- Keeps cardboard and plastic dust out of the sliding magnet cartridge of an air slide, by cleaning the tube as the carriage moves.
- Tube: 17.6 mm outside, polished, greased; 350 mm/s, 100 mm stroke.
- Seat: 23 mm in diameter, 2.5 mm deep. Datum: its floor, on the cartridge side.
- A steel shim with a 20 mm bore closes the seat from 2.5 mm to about 4 mm; outside it is open.
- Bearing rings nearby centre the cartridge to within 0.14 mm; the magnets pull it to one side. This part must not carry side load.
- The whole slide has to start at 2 bar, which is 40 N, so drag must stay at a few newtons.
- −10 to 60 °C. 6,000 a year.

Dust must meet an edge before it reaches the bearing rings, so a single lip leans outward, away from the cartridge. Urethane resists the rubbing, and compression moulding forms heel and lip in one piece.

The heel is 23.1 mm across, a light press in the 23 mm seat, and 2.4 mm wide, so the shim retains it without crushing it. Its back has a 19.6 mm bore, 1 mm a side off the tube. From there the inside tapers to the lip's corner at 17.1 mm, the only place that touches. With 0.25 mm of interference a side and a lip 0.5 mm thick, the pressure on the tube stays low; the drag is to be tested.

The interference has to allow for a cartridge 0.14 mm off centre. It leaves 0.11 mm on the slack side, where 0.1 mm a side would leave the lip 0.04 mm off the tube and let dust in. On the other side it grows to 0.39 mm, so the lip is thin: at 0.8 mm it would be about four times as stiff. Where the lip leaves the heel, the inside is 17.93 mm across, 0.17 mm a side off the tube, so the heel stays clear even then.

The tube's ends are chamfered to 17.2 mm, which is wider than the lip's corner and can fold the lip as the tube goes in. So the tube goes in with a plug in its leading end, 17.2 mm across where it meets the tube and tapering to 16 mm, to open the lip.

The lip passes through the shim's bore: it is 19 mm across at its root and 18.1 mm at the tip. It ends 3.9 mm from the seat's floor.

The part in build123d (millimetres):

```python
"""Wiper. The heel lies in the seat, clear of the tube; only the corner of the lip, which leans outward, touches it."""

from build123d import *

tube_d = 17.6
edge = 0.3
wiper_d = 23
wiper_w = 2.4
heel_bore = 19.6
heel_grip = 0.05
lip_z, lip_t, lip_root, lip_grip = 3.6, 0.5, 19, 0.25  # grips all round with the cartridge 0.14 off centre

heel, rim, tip = heel_bore / 2, wiper_d / 2 + heel_grip, tube_d / 2 - lip_grip
with BuildPart() as p:
    with BuildSketch(Plane.XZ):
        Polygon((heel, 0), (rim, 0), (rim, wiper_w), (lip_root / 2, wiper_w),
                (tip + lip_t, lip_z + edge), (tip, lip_z), align=None)
    revolve(axis=Axis.Z)

result = p.part
```
